- Carries the nose of a robot vacuum in a swivelling fork.
- Axle: a 3 mm steel pin, 20 mm long, knurled over its middle third. It turns in the fork, so the roller must be fast on it.
- The axle's centre runs 10 mm above the floor.
- Fork: cheeks at least 14.5 mm apart, with a roof 21.9 mm above the floor.
- The swivel axis lies 6 mm ahead of the axle. Everything turns in a round well of 18 mm radius.
- Load: about 5 N running, with knocks when the nose drops off a 15 mm threshold.
- Speed: 0.29 m/s over tiles, wood and rugs, with grit and hair about. It must not mark floors.
- 100,000 a year.

An axle 10 mm up means a roller 20 mm across. I make it 14 mm wide, which fits between the cheeks with play.

The tread is crowned, from 20 mm in the middle to 16 mm at the ends. It touches a hard floor near its middle, so it swivels with little scrubbing and has no sharp edge to catch on a joint.

The load is small and wear decides, so it is moulded in PA6, which is tough and stands grit. A solid roller would be 8.5 mm thick from bore to tread and would sink out of round. Ring-shaped pockets from both ends leave a 2 mm web in the middle, a hub with about 1.9 mm of wall, and the rim. Both pockets taper, so the two halves of the mould draw straight out.

The bore is 2.96 mm, a press of 0.04 mm on the plain pin, and the pin's knurl keys it.

The model, in FreeCAD:

```python
"""Caster roller. The axle lies along z, and z = 0 is the roller's middle plane."""

import FreeCAD as App
import Part
from FreeCAD import Vector

CASTER_D = 20
CASTER_W = 14
CASTER_AXLE_D = 3

half, r, bore = CASTER_W / 2, CASTER_D / 2, CASTER_AXLE_D / 2 - 0.02

# The bore, both ends and the recess in each end, as (r, 0, z)
inside = Part.makePolygon([
    Vector(r - 2, 0, half),
    Vector(r - 3.6, 0, half),
    Vector(r - 3.9, 0, 1),
    Vector(3.7, 0, 1),
    Vector(3.4, 0, half),
    Vector(bore, 0, half),
    Vector(bore, 0, -half),
    Vector(3.4, 0, -half),
    Vector(3.7, 0, -1),
    Vector(r - 3.9, 0, -1),
    Vector(r - 3.6, 0, -half),
    Vector(r - 2, 0, -half),
])

# The crowned tread
tread = [
    Part.Arc(Vector(r - 2, 0, -half), Vector(r - 0.6, 0, -half / 2), Vector(r, 0, 0)).toShape(),
    Part.Arc(Vector(r, 0, 0), Vector(r - 0.6, 0, half / 2), Vector(r - 2, 0, half)).toShape(),
]

section = Part.Face(Part.Wire(inside.Edges + tread))
roller = section.revolve(Vector(0, 0, 0), Vector(0, 0, 1), 360)

result = roller
Part.show(result)
```
